In a robot vacuum's wheel gearbox the last gear also has to carry the wheel. Heights are from the motor's face, outward.

- Driving pinion: acetal, module 0.8, 12 teeth, 20°, shift +0.3, at z 6.5 to 12, 19.2 mm away; ratio 3. It stands on its own larger wheel, 24.8 mm across, which ends at z 6.5.
- Inner bearing: a 7.1 mm bore in acetal, z 0 to 7.0.
- Outer bearing: a bronze bush, 8 mm bore, z 13 to 19, then a 9.6 mm hole to z 22.
- Wheel hub: a socket 7.6 mm round with flats 6 mm apart at its mouth, narrowing by 1° a side, z 22.4 to 28, drawn on by a 2.9 x 9.5 mm thread-forming screw from outside.

The wheel carries 14 N at z 25, turns at 83 rpm and takes 0.4 N m at its peak. Room air is humid at times. The gear must stay in its layer without extra rings. Plan for 100,000 a year.

Making gear and axle in one piece removes a joint that would have to pass 0.4 N m. Nylon PA6 is tough enough for an axle and runs well against the acetal pinion. It swells in humid air, so both journals are moulded 0.2 mm under their bores: 6.9 mm inside, 7.8 mm in the bush.

The wheel has 36 teeth for the ratio of 3. It turns between the inner bearing's end and an 11 mm shoulder that faces the bush, with 0.2 mm free at each.

From 2 mm inside the bush's outer end the shaft tapers from 7.8 to 7.6 mm, and it ends in two flats. At 0.4 N m they press on the hub with about 13 MPa on average. The flats taper too, so the screw pulls the hub tight.

In injection moulding a solid 8 mm shaft would sink. A core from the inner end, 3.8 mm wide there and 3.2 mm at its tip, meets the screw's pilot hole from the outer end, so the shaft is hollow throughout.

The part in FreeCAD (millimetres):

```python
"""Output gear. Gear and wheel axle in one: a parallel journal at each side, flats for the hub."""

import math
import FreeCAD as App
import Part
from FreeCAD import Vector

DRAFT, TALL_DRAFT = 1, 0.6  # degrees; the second in the screw's pilot hole
PILOT = 2.3
WHEEL_TRAIN = [(0.5, 12, 28), (0.6, 12, 30), (0.6, 12, 40), (0.8, 12, 36)]
SHIFT, BACKLASH = 0.3, 0.14  # in modules
GEAR_WEB = 1.8
JOURNAL_D = 8
AXLE_D = 7.6
AXLE_BORE = 7.1
JOURNAL_PLAY = 0.2
ARM_DEPTH = 13
ARM_LAYERS = (3, 6.5), (7.2, 12)
BUSH_Z = ARM_DEPTH
FLAT_Z = (22.2, 28)
FLATS = 6
AXLE_CORE_Z = 18


def tan(degrees):
    return math.tan(math.radians(degrees))


def polar(r, degrees):
    return Vector(r * math.cos(math.radians(degrees)), r * math.sin(math.radians(degrees)), 0)


def cone(r0, r1, z0, z1):
    """A cone about z, with radius r0 at z0 and r1 at z1."""
    return Part.makeCone(r0, r1, abs(z1 - z0), Vector(0, 0, z0), Vector(0, 0, z1 - z0))


def post(d, z0, z1):
    """Round boss that has diameter d at its tip z1."""
    return cone(d / 2 + abs(z1 - z0) * tan(DRAFT), d / 2, z0, z1)


def pilot(d, z0, z1):
    """Cored hole for a thread-forming screw, from the mouth z0 to z1."""
    r, way = d / 2 + 0.03, math.copysign(1, z1 - z0)
    neck = z0 + 0.3 * way
    return cone(r + 0.3, r, z0, neck).fuse(cone(r, r - abs(z1 - z0) * tan(TALL_DRAFT), neck, z1))


def teeth(module, count, shift, phase=0.0):
    """Involute teeth, 20 degrees; the first is centred on x, turned by phase of a pitch."""
    pitch_r = module * count / 2
    base, tip, root = pitch_r * math.cos(math.radians(20)), pitch_r + module * (1 + shift), pitch_r - module * (1.25 - shift)

    def half(r):
        pressure = math.acos(base / r)
        return math.degrees((math.pi / 2 + 2 * shift * tan(20) - BACKLASH / 2) / count + tan(20) - math.radians(20) - math.tan(pressure) + pressure)

    radii, edges = (base, (base + tip) / 2, tip), []
    for k in range(count):
        a, b = (k + phase) * 360 / count, (k + 1 + phase) * 360 / count
        up, down = [polar(r, a - half(r)) for r in radii], [polar(r, a + half(r)) for r in radii[::-1]]
        gap = [down[-1], polar(root, a + half(base)), polar(root, b - half(base)), polar(base, b - half(base))]
        edges += [Part.Arc(*up).toShape(), Part.makeLine(up[-1], down[0]), Part.Arc(*down).toShape(),
                  *(Part.makeLine(p, q) for p, q in zip(gap, gap[1:]))]
    return Part.Face(Part.Wire(edges))


def wheel_teeth(stage, z0, z1, hub_r):
    """A wheel with a gap toward its pinion at -x; a web is left between its rim and hub_r."""
    wheel = teeth(stage[0], stage[2], -SHIFT, 0.5).extrude(Vector(0, 0, z1 - z0))
    wheel.translate(Vector(0, 0, z0))
    rim, web = stage[0] * (stage[2] / 2 - 1.55) - 1.6, z1 - GEAR_WEB
    return wheel.cut(cone(rim, rim - 0.1, z0, web).cut(cone(hub_r, hub_r + 0.1, z0, web)))


def double_d(d, flats, z0, z1):
    """Round stub with two flats, narrowing by the draft angle from z0 to z1."""
    inset = (z1 - z0) * tan(DRAFT)
    x, y = flats / 2, -d
    section = Part.makePolygon([Vector(-x, y, z0), Vector(x, y, z0), Vector(x - inset, y, z1),
                                Vector(-x + inset, y, z1), Vector(-x, y, z0)])
    return cone(d / 2, d / 2 - inset, z0, z1).common(Part.Face(section).extrude(Vector(0, 2 * d, 0)))


(z0, z1), r, land = ARM_LAYERS[1], (JOURNAL_D - JOURNAL_PLAY) / 2, BUSH_Z + 4
gear = wheel_teeth(WHEEL_TRAIN[3], z0, z1, 4)
gear = gear.multiFuse([
    Part.makeCylinder((AXLE_BORE - JOURNAL_PLAY) / 2, z0 - 1, Vector(0, 0, 1)),
    Part.makeCylinder(r, land - z1, Vector(0, 0, z1)),
    cone(r, AXLE_D / 2, land, FLAT_Z[0]),
    post(11, z1, BUSH_Z - 0.2),
    double_d(AXLE_D, FLATS, *FLAT_Z),
]).removeSplitter()
gear = gear.cut(post(3.2, 1, AXLE_CORE_Z))
gear = gear.cut(pilot(PILOT, FLAT_Z[1], AXLE_CORE_Z - 1))

result = gear.removeSplitter()
Part.show(result)
```
